This is the frame of a two-finger gripper. Origin at the robot's wrist centre, x along the tool, z toward the cover.

It bolts to a 30 mm hub at x = 20 with two M3 screws at y ±12, centred by a 5 mm pin. A standard servo, 20 x 40.5 mm with ear holes on 10 x 49 mm, drives at (50, 17). Its horn's face is at z = -6.5, 15.5 mm above the ears, and the case is pushed in from below. Gears and links move above z = -7.7. The fingers reach down to z = -10; wide open, the inner edge of each runs from 46 mm off the axis at x = 47 to 26 mm at x = 83. The cover's three 6 mm posts land at z = -8, at (50, -17) and (72, ±8), each with an M3 screw.

The wrist's front face is at x = 15, and its Hall sensor reaches x = 15.5. A 4 mm stop pin in the wrist, 18.5 mm off the axis, reaches x = 18. At mid-travel it stands at 165° from +y. The body must meet it 154° each way, and carry a 5 x 3 mm magnet at 60° on the same radius, facing the wrist at x = 18.5. Payload is 100 g at x = 130. One needed.

Weight here costs torque all the way back to the shoulder, so the body is a PETG print with material only where something bolts on. It is printed neck down, with supports round the stop lug, under the two blocks for the servo's ears and in the servo's pocket, whose far edge spans 41 mm.

The neck is a 38 mm disc, 7 mm thick, with a seat for the centring pin and sunk holes for the two screws. From it a 5 mm plate runs forward under the gears, its top at z = -8. A 4 mm web across the neck stiffens the corner, where weight and payload bend it with about 0.2 N m.

The servo drops into a pocket with 0.3 mm of play. Its ears bear on two blocks at z = -22, and four tapping screws go straight into the plastic. At the pocket's front corner, (60.3, 27.55), the palm's slanted edge alone would leave a wall of only 0.5 mm, which would all but cut the plate through on that side. So the 5 mm plate is carried out there to x = 64 and y = 32, which leaves 3.7 mm. The open finger clears this corner by 4 mm, and the one beside it at (60, 35.5) by 3 mm. The cover's posts screw into brass inserts, because that joint is opened for service.

At the rear, a 12 mm wide lug at -15°, opposite the stop pin's middle place, gives 154° each way. A small boss widens the neck round the magnet, which stands 1.5 mm proud of it.

The model, in FreeCAD:

```python
"""Gripper body."""

import FreeCAD as App
import Part
from FreeCAD import Vector

HAND_ROLL = 120
LINK_ANGLE = 69
TOOL_MIDDLE = 215
CLEAR = {3: 3.4, 4: 4.5}
HEAD_ROOM = {3: 6.2, 4: 8.2}
INSERT_L = {3: 4, 4: 8}
PRINTED_PILOT = 2.4                       # for 2.9 screws in PETG
PILOT_PIN_L = 12
PIN_SEAT = 4.95
MAGNET_D, MAGNET_H = 5, 3
HUB_FLANGE_D = 30
HUB_PCD = 24
BLOCK_FRONT = 15
TOOL_HALL_R = 18.5
TOOL_STOP_ANGLE, TOOL_LUG_W = 20, 12
NECK_X0, NECK_X1, NECK_R = 20, 27, 19
PALM = [(27, 15), (48, 32), (58, 30), (71, 20), (80, 12)]             # one half
PLATE_IN, PLATE_OUT = 8, 13
GEAR_AT = (50, 17)
LINK_AT = (72, 8)
PLAY = 0.3
SERVO, SERVO_NOSE, SERVO_HOLES, SERVO_EAR_T = (20, 40.5, 27), 10.25, (10, 49), 2.5    # standard servo, MG996R
SERVO_Y = GEAR_AT[1] + SERVO_NOSE - SERVO[1] / 2
SERVO_SEAT = -22
NECK_GRIP = 4
SERVO_SCREW_L = 9.5
ORIGIN, ALONG_X = Vector(0, 0, 0), Vector(1, 0, 0)


def peg(d, start, end):
    """A cylinder from point to point."""
    return Part.makeCylinder(d / 2, (end - start).Length, start, end - start)


def peg_x(d, x0, x1, y=0, z=0):
    return peg(d, Vector(x0, y, z), Vector(x1, y, z))


def block(x0, x1, y0, y1, z0, z1):
    corner = Vector(min(x0, x1), min(y0, y1), min(z0, z1))
    return Part.makeBox(abs(x1 - x0), abs(y1 - y0), abs(z1 - z0), corner)


def prism(points, z0, z1):
    """A polygon in XY, raised from z0 to z1."""
    corners = [Vector(px, py, z0) for px, py in points]
    face = Part.Face(Part.makePolygon(corners + corners[:1]))
    return face.extrude(Vector(0, 0, z1 - z0))


def palm():
    plate = prism([(px, -py) for px, py in PALM] + PALM[::-1], -PLATE_OUT, -PLATE_IN)
    corners = [e for e in plate.Edges
               if e.BoundBox.ZLength > 1 and e.CenterOfMass.x > PALM[0][0] + 0.1]
    return plate.makeFillet(6, corners)


x, (w, l, _) = GEAR_AT[0], SERVO
ear = SERVO_Y + SERVO_HOLES[1] / 2 + 4

# The neck's seam is turned to lie under the magnet's boss
lug_x = BLOCK_FRONT + 1
neck = peg_x(2 * NECK_R, lug_x, NECK_X1).rotated(ORIGIN, ALONG_X, 90 - HAND_ROLL)

# the stop lug
lug = block(lug_x, NECK_X0, 0, 2 * NECK_R, -TOOL_LUG_W / 2, TOOL_LUG_W / 2)
lug = lug.rotated(ORIGIN, ALONG_X, TOOL_STOP_ANGLE + 180 - TOOL_MIDDLE)
lug = lug.cut(peg_x(HUB_FLANGE_D + 1, lug_x, NECK_X0))
neck = neck.cut(peg_x(2 * NECK_R + 2, lug_x, NECK_X0).cut(lug))

boss = peg_x(MAGNET_D + 3, NECK_X0, NECK_X1, 0, -TOOL_HALL_R)
boss = boss.rotated(ORIGIN, ALONG_X, -90 - HAND_ROLL)
body = neck.fuse(boss).removeSplitter()

# The plate is carried out past the pocket's front corner, where the palm alone would leave 0.5
plate = palm().fuse(prism([
    (NECK_X1, 0),
    (x + w / 2 + 4, 0),
    (x + w / 2 + 4, ear - 3.5),
    (x + w / 2, ear),
    (x - w / 2 + 2, ear),
    (NECK_X1, PALM[0][1]),
], -PLATE_OUT, -PLATE_IN)).removeSplitter()
body = body.multiFuse([
    plate,
    block(NECK_X1, NECK_X1 + 4, -PALM[0][1], PALM[0][1], -PLATE_IN, PLATE_IN),
    block(x - w / 2 + 2, x + w / 2 - 2, 2 * SERVO_Y - ear, ear, SERVO_SEAT, -PLATE_OUT),
]).removeSplitter()

cuts = [block(x - w / 2 - PLAY, x + w / 2 + PLAY,
              SERVO_Y - l / 2 - PLAY, SERVO_Y + l / 2 + PLAY, SERVO_SEAT, -PLATE_IN)]

# Pilot pin seat, with a lead-in chamfer
lead = 0.4
cuts.append(peg_x(PIN_SEAT, NECK_X0, NECK_X0 + PILOT_PIN_L / 2))
cuts.append(Part.makeCone(PIN_SEAT / 2 + lead, PIN_SEAT / 2, lead, Vector(NECK_X0, 0, 0), ALONG_X))

# Neck screws, with room for the heads
for way in (1, -1):
    y = way * HUB_PCD / 2
    cuts.append(peg_x(CLEAR[3], NECK_X0 - 1, NECK_X0 + NECK_GRIP + 0.5, y))
    cuts.append(peg_x(HEAD_ROOM[3], NECK_X0 + NECK_GRIP, NECK_X0 + NECK_GRIP + 8, y))
    cuts.append(block(NECK_X1, NECK_X1 + 4, y, way * PALM[0][1], -HEAD_ROOM[3] / 2, HEAD_ROOM[3] / 2))

# Pilot holes for the servo screws
pilot_depth = SERVO_SCREW_L + 1 - SERVO_EAR_T
for sx, sy in ((1, 1), (-1, 1), (-1, -1), (1, -1)):
    at = Vector(x + sx * SERVO_HOLES[0] / 2, SERVO_Y + sy * SERVO_HOLES[1] / 2, SERVO_SEAT)
    cuts.append(peg(PRINTED_PILOT, at, at + Vector(0, 0, pilot_depth)))

# Holes for heat-set inserts: cover and post
for px, py in (LINK_AT, (LINK_AT[0], -LINK_AT[1]), (GEAR_AT[0], -GEAR_AT[1])):
    cuts.append(peg(3 + 1, Vector(px, py, -PLATE_IN - INSERT_L[3] - 1.5), Vector(px, py, -PLATE_IN + 0.5)))

# Magnet pocket
magnet = peg_x(MAGNET_D + 0.1, NECK_X0 - 3, NECK_X0 - 1.5 + MAGNET_H, 0, -TOOL_HALL_R)
cuts.append(magnet.rotated(ORIGIN, ALONG_X, -90 - HAND_ROLL))

for tool in cuts:
    body = body.cut(tool)

result = body.removeSplitter()
Part.show(result)
```
